A turning frame may travel half a turn each way from its middle position, and must be blocked 2° beyond that at either end. A dog under the frame throws this part over; it then lies on a buffer and blocks the dog. Sizes are from the pivot's centre, y upwards.

- Pivot: a fixed bush of 27.7 mm diameter, with 20.6 mm between its shoulders.
- Buffers: 45 mm in diameter, at (±62, 39).
- Dog: passes over the pivot, lower edge at y 78. The frame's underside is at y 110.
- It blocks when the dog's leading face is 26 to 27 mm past the pivot's centre line.
- Load: 15 kN, horizontal, from the drive at peak torque. Approach is slow.
- Needed: 60 a year, for a dusty welding cell.

This is a short lever, loaded at its tip and held by the buffer. A flat profile does the job, so it is laser-cut from 20 mm S355, which leaves 0.6 mm between the shoulders. Such plate may be rolled up to 1 mm over, and would then jam: if it measures more than 20.3, one face is milled down to 20. The 28 mm hole runs on the bush with 0.3 play. A laser cut this deep can taper and stray by as much, so the hole is cut at 26 and bored to 28.

A round head of 30 mm stands 90 from the pivot. Upright it reaches 105, under the frame at 110. Lying over by 27.5°, its near side is 90 × sin 27.5° − 15 = 26.6 mm past the centre line, where the dog must stop. Being round, it meets the dog the same way on both sides.

The flanks taper from 48 to 20 and meet the buffer 60 mm up, where the bending peaks. There the width is 29.3 mm: 15 kN × cos 27.5° × 30 mm / (20 × 29.3² / 6) = 140 MPa, well below the yield of 345 at this thickness. The hub keeps 10 mm of steel round the hole.

The model, in CadQuery:

```python
"""Stop toggle."""

import cadquery as cq

TOGGLE_L = 90
TOGGLE_T = 20
TOGGLE_HUB = 48
TOGGLE_NECK = 20
TOGGLE_HEAD = 30
STOP_BUSH_D = 28

hub = cq.Workplane("XY").circle(TOGGLE_HUB / 2).extrude(TOGGLE_T)
arm = (
    cq.Workplane("XY")
    .polyline([
        (-TOGGLE_HUB / 2, 0),
        (TOGGLE_HUB / 2, 0),
        (TOGGLE_NECK / 2, TOGGLE_L),
        (-TOGGLE_NECK / 2, TOGGLE_L),
    ])
    .close()
    .extrude(TOGGLE_T)
)
head = cq.Workplane("XY").center(0, TOGGLE_L).circle(TOGGLE_HEAD / 2).extrude(TOGGLE_T)
bore = cq.Workplane("XY").circle(STOP_BUSH_D / 2).extrude(TOGGLE_T)

toggle = hub.union(arm).union(head).cut(bore)

result = toggle
```
